- Winds the pull strap of a rowing machine and winds it back by a bungee.
- Datum: the machine's middle plane, on the crank axis; left is positive.
- It is fixed to a steel hub with a knurled rim, 70 mm across, from −15 to 8.
- Strap: 20 mm webbing with a sewn end loop, held by a 5 × 26 mm pin. Pull 800 N, stroke 1,200 mm; at least 1.5 turns must stay on.
- Bungee: 6 mm, knotted at its end, wound the other way and leaving at −22. It should travel less than half as far as the strap.
- The one-way bearing behind it is rated 138 Nm.
- Room: a pulley turns at 15, the frame is at −40, and a flywheel's rim passes 139 mm from the axis.
- Sensors on the right read three 10 × 3 magnets at 72 mm radius.
- 20,000 a year, indoors.

A strap radius of 100 mm keeps the torque to 80 Nm, well under 138, and lets out the stroke in 1,200 / 628 = 1.9 turns. With 3.5 turns wound on, 1.6 remain.

The bungee gets its own spool of 40 mm radius beside the strap's groove. At its centre line it moves 43 / 100 as far as the strap.

The strap's groove is about 22 mm wide with flanges 8 mm high, 108 mm from the axis, so the flywheel passes 31 mm clear. With its magnet seats the drum fills the width from −38.5 to 13.5.

I mould it in PA6-GF30 directly round the steel hub, whose knurl carries the torque, so nothing has to be keyed or screwed. Thin walls with eight 2 mm ribs keep it stiff without thick sections that sink. Two slides form the grooves, the slot for the strap's loop and the hole for the bungee's knot. The pin's hole is drilled through the web, so that the pin lies inside the rim, behind the slot. Three raised rings on the right face take the magnets.

CAD program (CadQuery, mm):

```python
"""Drum."""

import cadquery as cq

DRUM_HUB_D = 70
DRUM_R = 100
SPOOL_R = 40
SENSOR_R = 72
STRAP_PIN_R = 93
STRAP_PIN_D = 5


def turned(*profile):
    return cq.Workplane("XZ").polyline(profile).close().revolve(360, (0, 0, 0), (0, 1, 0))


def magnet_seat(z0, z1):
    """Holds a 10 x 3 magnet flush with z1."""
    return turned((5.05, z0), (7, z0), (6.8, z1), (5.15, z1))


DRUM_FLANGES = 13.5, -12.5, -35.5
ANCHORS = (
    cq.Workplane("XY").box(5, 4, 20.6).translate((DRUM_R - 1.5, 0, 0)),
    cq.Workplane("YZ", origin=(1.5 - SPOOL_R, 0, -27)).circle(3.5).extrude(2.5, both=True),
)
pierced = True
drilled = True

r, s, hub, (a, b, c) = DRUM_R, SPOOL_R, DRUM_HUB_D / 2, DRUM_FLANGES

drum = turned(
    (hub, 7), (hub + 2.8, 7), (hub + 3.1, b + 1.5), (r - 3.3, b + 1.5), (r - 2.8, a),
    (r + 8, a), (r + 8, a - 2.3), (r, a - 2.5), (r, b + 1.7), (r + 8, b + 1.5),
    (r + 8, b - 1), (s, b - 2), (s, c + 3.3), (85, c + 2.5), (85, c),
    (s - 2.8, c), (s - 3.1, b - 1.5), (hub, b - 1.5),
)

ribs = (
    cq.Workplane("XY", origin=(0, 0, b + 1))
    .polarArray((r + hub) / 2, 22.5, 360, 8)
    .rect(r - hub - 3, 2)
    .extrude(3 - (b + 1), taper=0.6)
)
drum = drum.union(ribs)

seat = magnet_seat(c, c - 3).val()
seats = cq.Workplane("XY").polarArray(SENSOR_R, 0, 360, 3).eachpoint(lambda loc: seat.moved(loc))
drum = drum.union(seats)

if pierced:
    for anchor in ANCHORS:
        drum = drum.cut(anchor)
if drilled:
    pin = cq.Workplane("XY", origin=(STRAP_PIN_R, 0, c)).circle(STRAP_PIN_D / 2).extrude(a - c)
    drum = drum.cut(pin)

result = drum
```
